The seat joins one finger of a prosthetic hand to the palm. Datum: knuckle axis, x across the hand, y toward its back, z toward the fingertip.
- Palm: a plastic face at y = −12, in a pocket 16.6 mm wide that starts at z = −21.4. Behind it a plate is tapped M2 at (x, z) = (±3.2, −18.3) and (±6.1, −14.8); screws enter from the back, heads 3.8 mm.
- Finger: a fork 9 mm wide inside turns 0 to 90° toward the palm on a 2 mm pin at the datum.
- A link 1.5 mm thick is pinned at y = −4.1, z = −2.9, in the middle plane.
- A push rod 1.5 mm thick passes in the same plane and presses the finger at y = 4.2, z = −5.0 with up to 295 N.
- The straight finger needs a stop: it has round bosses, 4.4 mm across, at the rod's pin.
- 80 a year.

The rod's push bends the seat where its cheeks leave the foot: 295 N on the knuckle pin, 7.4 mm away, is 2.2 N m. The neck there is 4.7 mm deep and 6.2 mm wide in all, which gives about 95 MPa. That rules out plastic. 6061-T6 yields near 275 MPa and mills quickly.

The outline is cut from the side in one set-up, with 3.2 mm hollows that suit an ordinary cutter and spare the neck a sharp corner. The cheeks are 8.4 mm wide over all, 0.3 mm clear of the fork on each side. A 2.2 mm slot between them passes link and rod. The knuckle pin turns in 2.03 mm holes, and the link's pin is pressed into 1.98 mm.

The foot is 16.2 mm wide and 4 mm thick and takes the screws in two rows, the outer pair beside the cheeks. A rounded nose below the hub catches the finger's bosses when it is straight.

The model, in CadQuery:

```python
"""Knuckle seat."""

import math
import cadquery as cq

TIGHT = 1.98
RUNNING = 2.03
GAP = 0.3
CLEAR = 2.3
SEAT_PIN = (5, 125)
ROD_PIN = (6.5, -140)
ROD_BOSS_D = 4.4
LANE = 2.2
SEAT_W, SEAT_HUB_R, SEAT_LEG_W = 8.4, 3.2, 16.2
SEAT_LEG_Y, SEAT_LEG_Z, SEAT_SLOT_Y = (-12, -8), (-21.2, -8.3), -10
SEAT_SCREWS, SEAT_FILLET = [(-3.2, -18.3), (3.2, -18.3), (6.1, -14.8), (-6.1, -14.8)], 3.2  # x, z: two rows, through the palm's plastic into the tapped plate
SEAT_NOSE = (3.4, -8.6, 1.2)  # y, z, radius: the bosses of a straight finger lie in the hollow above it


def polar(radius, angle, about=(0, 0)):
    return about[0] - radius * math.sin(math.radians(angle)), about[1] + radius * math.cos(math.radians(angle))


def belt(plane, *wheels):
    """The outline that runs counter-clockwise round circles (u, v, radius): a negative radius is a hollow, none a sharp corner."""
    wheels = [(*w, 0)[:3] for w in wheels]
    runs = []
    for (au, av, ra), (bu, bv, rb) in zip(wheels, wheels[1:] + wheels[:1]):
        angle = math.atan2(bv - av, bu - au) - math.acos((ra - rb) / math.hypot(bu - au, bv - av))
        u, v = math.cos(angle), math.sin(angle)
        runs.append(((au + u * ra, av + v * ra), (bu + u * rb, bv + v * rb)))
    outline = cq.Workplane(plane).moveTo(*runs[0][0])
    for (_, end), (onward, _) in zip(runs, runs[1:] + runs[:1]):
        outline = outline.lineTo(*end)
        if math.dist(end, onward) > 1e-6:
            outline = outline.tangentArcPoint(onward, relative=False)
    return outline.close()


def block(x, y, z):
    return (
        cq.Workplane("XY")
        .box(abs(x[1] - x[0]), abs(y[1] - y[0]), abs(z[1] - z[0]))
        .translate((sum(x) / 2, sum(y) / 2, sum(z) / 2))
    )


def cross_hole(diameter, width, centre, edge):
    """Pin hole across a piece of that width, with a lead-in on the side where the pin goes in."""
    depth = edge + 0.1
    lead_in = cq.Solid.makeCone(
        diameter / 2 - 0.1, diameter / 2 + edge, depth,
        pnt=cq.Vector(width / 2 - depth, *centre), dir=cq.Vector(1, 0, 0),
    )
    return cq.Workplane("YZ").moveTo(*centre).circle(diameter / 2).extrude(15, both=True).union(cq.Workplane(obj=lead_in))


def seat_corners():
    (front, back), (low, high), pin = SEAT_LEG_Y, SEAT_LEG_Z, polar(*SEAT_PIN)
    hollow = polar(SEAT_FILLET - ROD_BOSS_D / 2, ROD_PIN[1] + 90, polar(*ROD_PIN))
    return [(front, low), (back, low), (back + SEAT_FILLET, -15, -SEAT_FILLET), SEAT_NOSE, (*hollow, -SEAT_FILLET), (0, 0, SEAT_HUB_R), (*pin, 2.5),
            (pin[0] - 2.6 - SEAT_FILLET, high + SEAT_FILLET, -SEAT_FILLET), (front, high)]


seat = belt("YZ", *seat_corners()).extrude(SEAT_LEG_W / 2, both=True)
for side in (-1, 1):
    seat = seat.cut(block((side * SEAT_W / 2, side * SEAT_LEG_W), (SEAT_LEG_Y[1], 6), (-20, 6)))  # cheeks
seat = seat.cut(block((-LANE / 2, LANE / 2), (SEAT_SLOT_Y, 6), (SEAT_LEG_Z[0], 6)))
seat = seat.cut(cross_hole(RUNNING, SEAT_W, (0, 0), edge=GAP))
seat = seat.cut(cross_hole(TIGHT, SEAT_W, polar(*SEAT_PIN), edge=GAP))
screws = (
    cq.Workplane("XZ", origin=(0, SEAT_LEG_Y[1], 0))
    .pushPoints(SEAT_SCREWS)
    .circle(CLEAR / 2)
    .extrude(SEAT_LEG_Y[1] - SEAT_LEG_Y[0])
)
seat = seat.cut(screws)

result = seat
```
